A 5.5 kW spindle motor has to lose 700 W to cooling water. This sleeve holds its stator inside the spindle's housing. Datum: the sleeve's lower end, z up.

- Stator: 120.06 mm in diameter, from z 35 to 155, shrunk in. Windings reach 27 mm beyond each end, within 112 mm diameter.
- Housing: bore 135 mm up to z 27, then 140 mm; a cap bears on the sleeve at z 184. The sleeve goes in from above.
- Water at up to 0.3 MPa, 3 L/min: inlet at z 125, outlet opposite at z 155. A leak hole in the housing at z 14.5 must show any water that passes the first lower seal. It opens into a groove 136.6 mm across, which slopes back to the bore at z 10 and z 19.
- Torque: 26 N m at most. The cap has a hole for a 4 mm pin, 65 mm off the axis and 45° from the inlet, anticlockwise seen from above.
- Needed: 40 a year.

Cooling water stands on this sleeve for years, so I make it of 304 stainless. It is turned from hollow bar, and the outside and the stator's seat are ground in one holding to keep the motor's gap even.

Nine grooves, 10 mm wide and about 4.5 mm deep, run round it over the stator's length. Two flats, 130 mm across, join them on the port sides: water spreads along one, flows both ways round and gathers along the other. The wall is still 5 mm thick at the flats.

Two O-rings seal below, one on each side of the leak hole, and one above. The lower pair sits on the 135 mm nose. Its rings measure 136.2 mm outside, so they pass the ports in the 140 mm bore with 1.9 mm to spare. The lowest also passes the leak hole, and clears it by 0.2 mm in the hole's groove.

The housing's step at z 27 is still a fault: it is drawn square, and the rings stand 0.6 mm proud of the 135 mm bore, so its edge can cut both and let water into the motor. I've asked the housing's designer for a smooth lead-in there, from 135 mm at z 24.5 to 137 mm at z 27. Its mouth clears the rings by 0.4 mm, and its foot stays above their grooves, which end at z 24.1. No sleeve goes into a housing without it.

The 4 mm pin takes the torque: 26 N m at 65 mm is 400 N, or 32 MPa in shear.

The part in CadQuery (millimetres):

```python
"""Water jacket. Water spreads along one flat, runs both ways round the channels, and gathers along the other flat."""

import math
import cadquery as cq


def polar(r, angle):
    return r * math.cos(math.radians(angle)), r * math.sin(math.radians(angle))


BODY_TOP = 542
SEAL_GROOVE = (4.8, 4.15)
JACKET_D, JACKET_AT, JACKET_PIN, JACKET_NOSE, TOP_SPIGOT = 140, 352, polar(65, 45), (135, 27), 6  # nose: the narrower seat under the water ports
JACKET_SEALS = [(JACKET_NOSE[0], 22), (JACKET_NOSE[0], 7), (JACKET_D, 169)]  # bore and height
JACKET_H, JACKET_PLAY, JACKET_PIN_SIZE = BODY_TOP - TOP_SPIGOT - JACKET_AT, 0.06, (4, 16)
JACKET_CHANNELS, JACKET_CHANNEL, JACKET_FLATS = range(35, 156, 15), (10, 4.5), 130
STATOR_D = 120
STACK_AT = JACKET_AT + 35
PIN_GRIP = 0.02


def turned(profile):
    """A profile of (diameter, z), revolved about z."""
    points = [(d / 2, z) for d, z in profile]
    return cq.Workplane("XZ").polyline(points).close().revolve(360, (0, 0, 0), (0, 1, 0))


def ring(outer, inner, width, middle):
    return cq.Workplane("XY", origin=(0, 0, middle - width / 2)).circle(outer / 2).circle(inner / 2).extrude(width)


width, depth = JACKET_CHANNEL
lead = 1
nose_d, body_d = JACKET_NOSE[0] - JACKET_PLAY, JACKET_D - JACKET_PLAY
bore_d, shoulder = STATOR_D - 4, STACK_AT - JACKET_AT

part = turned([
    (bore_d + 2 * lead, 0),
    (nose_d - 2 * lead, 0),
    (nose_d, lead),
    (nose_d, JACKET_CHANNELS[0]),
    (body_d, JACKET_CHANNELS[0]),
    (body_d, JACKET_H - lead),
    (body_d - 2 * lead, JACKET_H),
    (STATOR_D + 2 * lead, JACKET_H),
    (STATOR_D, JACKET_H - lead),
    (STATOR_D, shoulder),
    (bore_d, shoulder),
    (bore_d, lead),
])

for z in JACKET_CHANNELS:
    part = part.cut(ring(JACKET_D, JACKET_D - 2 * depth, width, z))

# Two flats, square to x
flats = (
    cq.Workplane("XY", origin=(0, 0, JACKET_CHANNELS[0]))
    .pushPoints([(-JACKET_FLATS, 0), (JACKET_FLATS, 0)])
    .rect(JACKET_FLATS, 2 * JACKET_FLATS)
    .extrude(JACKET_CHANNELS[-1] - JACKET_CHANNELS[0])
)
part = part.cut(flats)

for d, z in JACKET_SEALS:
    part = part.cut(ring(d, d - SEAL_GROOVE[0], SEAL_GROOVE[1], z))  # for O-rings 130 x 3 and 135 x 3

# the pin takes the stator's torque; its hole is drilled 2 deeper
pin_d, pin_depth = JACKET_PIN_SIZE[0] - PIN_GRIP, JACKET_PIN_SIZE[1] / 2
part = (
    part.faces(">Z").workplane(origin=(0, 0, JACKET_H))
    .pushPoints([JACKET_PIN]).hole(pin_d, pin_depth)
    .pushPoints([JACKET_PIN]).hole(round(pin_d - 0.2, 1), pin_depth + 2)
)

result = part
```
